- Job: the lower front plate of a tracked fire vehicle's welded hull. It must protect like 90 mm of armour steel.
- Datum: the line where the upper front plate's inner face meets this plate's outer face; x runs down the slope.
- Upper front plate: stands at 60° to this one and starts at the datum.
- Floor: meets the outer face at x = 501 mm, at 28° to it.
- Hull sides: inner faces 920 mm either side of the centre line.
- Two tow lugs are welded outside at x = 190, 700 mm either side. Each carries a 25 t shackle.
- A pedal box stands on the inner face, on two M12 screws at x = 330, 370 and 830 mm left of centre.
- Outdoors, in mud and water.
- 30 a year.

Protection sets the thickness. I take 100 mm of hardened and tempered 42CrMo4 against the 90 asked, flame-cut as a plain rectangle.

It fills the 1,840 mm between the sides. Its upper edge starts at x = 58, because a square edge 100 thick touches a plate at 60° there (100 / tan 60°). The wedge left open outside is the weld's vee, so that edge needs no bevel. The floor's edge stays square too, as the slant opens that seam.

The side edges meet the hull sides squarely and do need preparing. I bevel them at 35° from both faces to a 4 mm root. A vee from one face only would take twice the weld metal and pull the plate to one side.

The pedal box's M12 holes are blind, with 26 mm of thread, so the outer face stays whole.

CAD program (build123d, mm):

```python
"""Chin plate."""

import math
from build123d import *

LEFT, RIGHT = -1, 1
SIDES = (LEFT, RIGHT)
HALF, SIDE = 1000, 80  # half the hull's width, and the side armour
INNER = HALF - SIDE
BELLY, FLOOR = 430, 20
ROOF_Z, ROOF = 1390, 30
EAVES = ROOF_Z - ROOF
BEVEL = 35
ROOT_FACE = 4
NOSE = (-1090, 750)
GLACIS, GLACIS_SLOPE, CHIN_SLOPE = 100, 32, 28
STERN_X, STERN = 5300, 45
BULKHEAD_X = 3150
RING_X = 1600
HATCH = (205, 660)
HATCH_PIVOT = (60, 340)
HATCH_SWING = 90
AIR_INLET = (3050, 380)
SIDE_LAMPS_Y = (-480, 200)
SIDE_LAMP_UP = 790
PERISCOPES_Y = (-770, -530, 530, 770)
PERISCOPE_UP = 1060
PREHEATER_AT = (3010, -560)
SEAT_X = 50
SEAT_Y = 600
AXLE_Z = 455
WHEELS_X, STAGGER = (0, 920, 1840, 3035, 4230), 105  # the right wheels stand ahead, so that the torsion bars pass each other
LEADING = (0, 4)  # these stations' arms point forward and have dampers
ARM = 250
PIVOT_Z = 540
INNER_HEAD = (48, 53.5, 57.5)
BAR_SETTING = (11, 7)  # the teeth by which a bar is turned down in its anchor, and the arm up on the bar: it hangs at 34 degrees, and the vehicle's weight twists it back
DAMPER_RISE = 220
FAN_AT = (-70, 1010)
OIL_TANK_AT = (4245, -560)
TANK = (1500, 450, 510)
TANK_END = 5
TANK_AT = (1810, 675)
FILLER_X = 2950
TRAVERSE = -70
PLATFORM_Z, PLATFORM, EAR = 1530, 30, (390, 1465)
RING_GEAR, SECOND_STAGE, FIRST_STAGE = (6, 348, 20), (4, 66, 18), (3, 70, 18)  # module, wheel, pinion
CASE_EAR = 235
MESH_SPRING = dict(wire=9, outer=45, active_coils=4, free_length=81, fitted_length=70)  # 3.9 kN, against 3.7 kN from the teeth at the peak torque
HOOD_AT = (795, -580)
ELEVATION = 9
TRUNNION_Z = 2410
SECTOR_Y = 300
SHIM = 2
ELEVATION_DOWELS = ((-180, 0), (240, 0))
MOTOR_FOOT = (470, 210, 20)
FRAME_X = (-380, 600)
FRAME_HIGH = 550
ROWS, ROW_PITCH, COLUMN_PITCH, COLUMN_GAP, BANKS = 5, 210, 220, 110, (6, 4)
BEAM_X = 265
BEAM = 220
BEAM_HIGH = 204
BEAM_PLATE = 25
PANEL = (340, 380)
PANEL_T = 5
METRIC = {4: (0.7, 4.5, 7, 2.8, 3.2), 8: (1.25, 9, 13, 5.3, 6.8), 10: (1.5, 11, 16, 6.4, 8.4), 12: (1.75, 13.5, 18, 7.5, 10.8),
          16: (2, 17.5, 24, 10, 14.8), 20: (2.5, 22, 30, 12.5, 18), 24: (3, 26, 36, 15, 21.5)}
FOOT = 10
FLIP = Rot(180, 0, 0)


def sin(degrees):
    return math.sin(math.radians(degrees))


def cos(degrees):
    return math.cos(math.radians(degrees))


def tan(degrees):
    return math.tan(math.radians(degrees))


def polar(radius, angle, centre=(0, 0)):
    return centre[0] + radius * cos(angle), centre[1] + radius * sin(angle)


def bearing_to(start, end):
    return math.degrees(math.atan2(end[1] - start[1], end[0] - start[0]))


def circle(radius, count, start=0, centre=(0, 0)):
    return [polar(radius, start + 360 * k / count, centre) for k in range(count)]


def grid(xs, ys):
    return [(x, y) for x in xs for y in ys]


def pair(offset):
    return -offset, offset


def spots(points, z=0):
    return [Pos(x, y, z) for x, y in points]


def outward(side, x, y, z, angle=0):
    """A place y from the centre line on that side. Its z points outward, and its x rises by angle from dead astern."""
    return Location(Plane((x, side * y, z), x_dir=(cos(angle), 0, sin(angle)), z_dir=(0, side, 0)))


def inward(side, x, z):
    """A place on the inner face of a hull side, z pointing into the hull and y up."""
    return Location(Plane((x, side * INNER, z), x_dir=(side, 0, 0), z_dir=(0, -side, 0)))


def across(x, y=0, z=0, way=1):
    """A place on a plate that stands across the vehicle, z pointing astern (or ahead) and y up."""
    return Location(Plane((x, y, z), x_dir=(0, way, 0), z_dir=(way, 0, 0)))


def lengthwise(y):
    """The place of a plate that is drawn in side view, and reaches from y toward the left."""
    return Location(Plane.XZ.offset(-y))


def pitch_radius(stage, which):
    return stage[0] * stage[which] / 2


GLACIS_LONG = (ROOF_Z - NOSE[1]) / sin(GLACIS_SLOPE)
CHIN = polar(GLACIS, GLACIS_SLOPE - 90, NOSE)
CHIN_LONG = (CHIN[1] - BELLY) / sin(CHIN_SLOPE)
KEEL = polar(CHIN_LONG, -CHIN_SLOPE, CHIN)
FLOOR_Z = BELLY + FLOOR
ON_GLACIS = Pos(NOSE[0], 0, NOSE[1]) * Rot(0, -GLACIS_SLOPE, 0)
ON_CHIN = Pos(CHIN[0], 0, CHIN[1]) * Rot(0, CHIN_SLOPE, 0)
ON_HATCHES = [Pos(HATCH_PIVOT[0], side * HATCH_PIVOT[1], ROOF_Z) * Rot(0, 0, side * bearing_to(HATCH_PIVOT, HATCH)) for side in SIDES]
ARM_DROOP = math.degrees(math.asin((PIVOT_Z - AXLE_Z) / ARM))
BAR_TURN = BAR_SETTING[0] * 360 / INNER_HEAD[0]
FILLERS = grid([FILLER_X], pair(TANK_AT[1]))


class Station:
    """One road wheel's place: its axle, its arm's pivot, and the way that the arm points."""

    def __init__(self, side, number):
        self.side, self.damped = side, number in LEADING
        self.name = f"{'left' if side == LEFT else 'right'} {number + 1}"
        self.way = -1 if self.damped else 1
        self.x = WHEELS_X[number] - STAGGER * (side == RIGHT)
        self.pivot = self.x - self.way * ARM * cos(ARM_DROOP)
        self.angle = bearing_to((self.pivot, PIVOT_Z), (self.x, AXLE_Z))
        self.hand = -side * self.way  # the way that the load twists its torsion bar
        self.bar = outward(side, self.pivot, -INNER, PIVOT_Z, 90 - self.way * (90 + BAR_TURN))

    def on_arm(self, y, along=0, rise=0):
        return outward(self.side, self.pivot, y, PIVOT_Z + rise, self.angle) * Pos(along, 0, 0)


STATIONS = [Station(side, number) for side in SIDES for number in range(len(WHEELS_X))]
DAMPED = [s for s in STATIONS if s.damped]
TURRET = Pos(RING_X, 0, 0) * Rot(0, 0, TRAVERSE)
ON_PLATFORM = TURRET * Pos(0, 0, PLATFORM_Z)
BLOCK = TURRET * Pos(0, 0, TRUNNION_Z) * Rot(0, ELEVATION, 0)
OUTPUT_X = pitch_radius(RING_GEAR, 1) - pitch_radius(RING_GEAR, 2)
CASE_AT = ON_PLATFORM * Pos(OUTPUT_X, 0, 0)
LAYSHAFT = (-pitch_radius(SECOND_STAGE, 1) - pitch_radius(SECOND_STAGE, 2), 0)
MOTORS = [(LAYSHAFT[0], y) for y in pair(pitch_radius(FIRST_STAGE, 1) + pitch_radius(FIRST_STAGE, 2))]
SPRING_SEAT_X = -40
SPRING_Y = -CASE_EAR - 18
SPRING_POCKET = 25
ROWS_Z = [ROW_PITCH * (k - (ROWS - 1) / 2) for k in range(ROWS)]
FIRST_COLUMN = -((sum(BANKS) - 1) * COLUMN_PITCH + COLUMN_GAP) / 2
COLUMNS_Y = [FIRST_COLUMN + k * COLUMN_PITCH + COLUMN_GAP * (k >= BANKS[0]) for k in range(sum(BANKS))]
POST_Y = (COLUMNS_Y[BANKS[0] - 1] + COLUMNS_Y[BANKS[0]]) / 2
PANEL_AT = inward(RIGHT, 820, 960)
HOSTS = {
    "Left side": lengthwise(-INNER), "Right side": lengthwise(HALF), "Floor": Pos(0, 0, BELLY), "Roof": Pos(0, 0, EAVES),
    "Glacis": ON_GLACIS * Pos(0, 0, -GLACIS), "Chin plate": ON_CHIN, "Bulkhead": across(BULKHEAD_X), "Stern": across(STERN_X - STERN), "Radiator deck": Pos(0, 0, EAVES),
    "Platform": ON_PLATFORM * Pos(0, 0, -PLATFORM), "Front wall": BLOCK * across(FRAME_X[0]), "Block tray": BLOCK * Pos(0, 0, -FRAME_HIGH),
    "Switch panel": PANEL_AT, "Ring post": Pos(RING_X, 0, FLOOR_Z), "Traverse base": CASE_AT, "Beam back": BLOCK * across(BEAM_X + BEAM - BEAM_PLATE, 0, ROWS_Z[0]),
}
POST_HIGH, POST_T = 850, 8
MOUNTS = {
    "Seat": ("Floor", [Pos(SEAT_X - 200, y, FLOOR_Z) for y in pair(SEAT_Y)], grid(pair(70), pair(230)), 12, FOOT),
    "Steering lever": ("Floor", [Pos(-390, y - SEAT_Y, FLOOR_Z) for y in pair(260)], grid(pair(90), [0]), 12, FOOT),
    "Gear lever": ("Floor", [Pos(-150, -250, FLOOR_Z)], grid(pair(90), [0]), 12, FOOT),
    "Pedal box": ("Chin plate", [ON_CHIN * Pos(330, -SEAT_Y, GLACIS)], grid([0], pair(230)), 12, FOOT),
    "Battery": ("Floor", spots(grid((1060, 2180), pair(130)), FLOOR_Z), grid(pair(310), [0]), 12, FOOT),
    "Preheater": ("Floor", [Pos(*PREHEATER_AT, FLOOR_Z)], grid([0], pair(230)), 12, FOOT),
    "Oil tank": ("Floor", [Pos(*OIL_TANK_AT, FLOOR_Z)], grid([0], pair(245)), 12, FOOT),
    "Tank end": ("Floor", [Pos(TANK_AT[0], y, FLOOR_Z) * Rot(0, 0, a) * Pos(TANK[0] / 2, 0, 0) for y in pair(TANK_AT[1]) for a in (0, 180)], grid([35], pair(150)), 12, TANK_END),
    "Ring post": ("Floor", [HOSTS["Ring post"]], grid([185], pair(50)), 12, POST_T),
    "Slip ring body": ("Ring post", [HOSTS["Ring post"] * Pos(0, 0, POST_HIGH)], grid(pair(60), pair(60)), 8, FOOT),
    "Instrument panel": ("Left side", [inward(LEFT, -110, 1000)], grid(pair(140), [0]), 8, FOOT),
    "Console": ("Right side", [inward(RIGHT, -180, 960)], grid(pair(130), pair(100)), 8, FOOT),
    "Switch panel": ("Right side", [PANEL_AT], grid(pair(PANEL[0] / 2 - 15), pair(PANEL[1] / 2 - 15)), 8, PANEL_T),
    "Contactor": ("Switch panel", [PANEL_AT * Pos(-70, -70, PANEL_T)], grid(pair(50), [0]), 4, 8),
    "Firing contactor": ("Switch panel", [PANEL_AT * Pos(0, -150, PANEL_T)], grid(pair(38), [0]), 4, 8),
    "Master switch": ("Switch panel", [PANEL_AT * Pos(80, -70, PANEL_T)], grid(pair(50), [0]), 4, 8),
    "Fuse box": ("Switch panel", [PANEL_AT * Pos(95, 70, PANEL_T)], grid(pair(42), [0]), 4, 8),
    "Air cleaner": ("Right side", [inward(RIGHT, 3500, 1180)], grid(pair(270), [0]), 12, FOOT),
    "Filter unit": ("Bulkhead", [across(BULKHEAD_X, 520, 950, -1)], grid(pair(250), pair(150)), 12, FOOT),
    "Air bottle": ("Bulkhead", [across(BULKHEAD_X, -150, z, -1) for z in (800, 1050)], grid([0], pair(95)), 12, FOOT),
    "Fan": ("Stern", [across(STERN_X - STERN, *FAN_AT, -1)], grid(pair(360), [0]), 12, FOOT),
    "Tail lamp": ("Stern", [across(STERN_X, y, 1250) for y in pair(780)], grid(pair(55), [0]), 8, FOOT),
    "Radiator": ("Radiator deck", [Pos(4720, -290, EAVES) * FLIP], grid(pair(340), pair(450)), 12, FOOT),
    "Oil cooler": ("Radiator deck", [Pos(4720, 610, EAVES) * FLIP], grid(pair(340), pair(150)), 12, FOOT),
    "Header tank": ("Radiator deck", [Pos(4305, -50, EAVES) * FLIP], grid([0], pair(320)), 12, FOOT),
    "Damper": ("Sides", [inward(s.side, s.pivot, PIVOT_Z + DAMPER_RISE) for s in DAMPED], circle(115, 4, 45), 12, FOOT),
    "Periscope": ("Glacis", [ON_GLACIS * Pos(PERISCOPE_UP, y, 0) for y in PERISCOPES_Y], grid([0], pair(100)), 8, FOOT),
    "Side lamp": ("Glacis", [ON_GLACIS * Pos(SIDE_LAMP_UP, y, 0) * Rot(0, 0, 90) for y in SIDE_LAMPS_Y], grid(pair(55), [0]), 8, FOOT),
    "Hatch pivot": ("Roof", [place * Rot(0, 0, -HATCH_SWING * (side == LEFT)) for side, place in zip(SIDES, ON_HATCHES)], grid(pair(55), [0]), 8, FOOT),
    "Fuel filler": ("Roof", spots(FILLERS, ROOF_Z), grid(pair(75), [0]), 8, FOOT),
    "Air inlet": ("Roof", spots([AIR_INLET], ROOF_Z), grid(pair(75), [0]), 8, FOOT),
    "Elevation gear motor": ("Platform", [ON_PLATFORM * Pos(0, SECTOR_Y + 150, 0)], [(x, y) for x, _ in ELEVATION_DOWELS for y in pair(70)], 16, SHIM + MOTOR_FOOT[2]),
    "Motor controller": ("Platform", [ON_PLATFORM * Pos(780, y, 0) for y in (410, 570)], grid(pair(125), [0]), 8, FOOT),
    "Lock controller": ("Platform", [ON_PLATFORM * Pos(150, 760, 0)], grid([0], pair(70)), 8, FOOT),
    "Selector": ("Platform", [ON_PLATFORM * Pos(*HOOD_AT) * Pos(0, 45)], grid([0], pair(170)), 8, FOOT),
    "Junction box": ("Platform", [ON_PLATFORM * across(EAR[0], 85 - EAR[1], -PLATFORM / 2)], grid(pair(58), [0]), 8, FOOT),
    "Spring block": ("Platform", [CASE_AT * Pos(SPRING_SEAT_X + SPRING_POCKET - MESH_SPRING["fitted_length"], SPRING_Y, 0)], grid((-42, -67), [0]), 8, 60),
    "Traverse motor": ("Traverse base", [CASE_AT * Pos(x, y, 0) * FLIP for x, y in MOTORS], circle(62, 4, 45), 8, FOOT),
    "Camera": ("Block tray", [BLOCK * Pos(FRAME_X[0] + 80, 0, -FRAME_HIGH) * FLIP], grid([0], pair(55)), 8, FOOT),
    "Tilt sensor": ("Front wall", [BLOCK * across(FRAME_X[0], POST_Y, -380, -1)], grid([0], pair(55)), 8, FOOT),
    "Row harness": ("Beam back", [BLOCK * across(BEAM_X + BEAM, 0, z - 84) for z in ROWS_Z], grid(pair(COLUMNS_Y[-1] - COLUMN_PITCH / 2), [0]), 8, FOOT),
}


def tap(thread, depth, places):
    """Blind tapped holes, with the tap drill's run-out and point."""
    pitch = METRIC[thread][0]
    core, bottom = (thread - pitch) / 2, -depth - 2 * pitch
    with BuildPart(mode=Mode.PRIVATE) as hole:
        with BuildSketch(Plane.XZ):
            Polygon((0, 0), (thread / 2, 0), (thread / 2, -depth), (core, -depth), (core, bottom), (0, bottom - core / tan(59)), align=None)
        revolve(axis=Axis.Z)
    with Locations(*places):
        add(hole.part, mode=Mode.SUBTRACT)


def tap_mounts(host, thickness, top=None):
    """The tapped holes for all that is bolted to this plate: through a thin plate, blind in a thick one or an edge."""
    for carrier, places, holes, thread, _ in MOUNTS.values():
        if carrier != host and not (carrier == "Sides" and host.endswith(" side")):
            continue
        mouths = [HOSTS[host].inverse() * place * spot for place in places for spot in spots(holes)]
        mouths = [m for m in mouths if -0.01 < m.position.Z < (top or thickness) + 0.01 and (host != "Beam back" or abs(m.position.Y) < BEAM_HIGH / 2)]
        if thickness > 30 or 0.01 < mouths[0].position.Z < thickness - 0.01:
            tap(thread, 2 * thread + 2, mouths)
        else:
            with Locations(*mouths):
                Hole(thread / 2, thickness + 1)


def seam_bevels(name):
    """A plate's bevels as (edge, with the metal on its left; the root face's edge; 1 for the upper face, -1 for the lower). The floor has a single vee outside, the others a K."""
    thickness, start, end = {"Glacis": (GLACIS, 0, GLACIS_LONG), "Chin plate": (GLACIS, 0, CHIN_LONG), "Floor": (FLOOR, KEEL[0], STERN_X - STERN), "Stern": (STERN, BELLY, EAVES)}[name]
    corners = [(start - 10, -INNER), (end + 10, -INNER), (end + 10, INNER), (start - 10, INNER)]
    corners = [(-y, x) for x, y in corners] if name == "Stern" else corners
    edges = [corners[:2], corners[2:]]
    if name == "Floor":
        return [(edge, FLOOR - ROOT_FACE, -1) for edge in (*edges, grid([end], pair(INNER + 10)))]
    return [(edge, (thickness + way * ROOT_FACE) / 2, way) for edge in edges for way in (1, -1)]


def bevel(edges, angle=BEVEL):
    for (start, end), z, way in edges:
        heading = bearing_to(start, end)
        with BuildSketch(Plane((*start, z), x_dir=polar(1, heading + 90), z_dir=polar(1, heading))) as wedge:
            Polygon(*[(0, 0), (GLACIS * tan(angle), way * GLACIS), (0, way * GLACIS)][::way], align=None)
        extrude(wedge.sketch, amount=math.dist(start, end), mode=Mode.SUBTRACT)


start = GLACIS / tan(GLACIS_SLOPE + CHIN_SLOPE)
with BuildPart() as plate:
    with BuildSketch():
        with Locations((start, 0)):
            Rectangle(CHIN_LONG - start, 2 * INNER, align=(Align.MIN, Align.CENTER))
    extrude(amount=GLACIS)
    tap_mounts("Chin plate", GLACIS)
    bevel(seam_bevels("Chin plate"))

result = plate.part
```
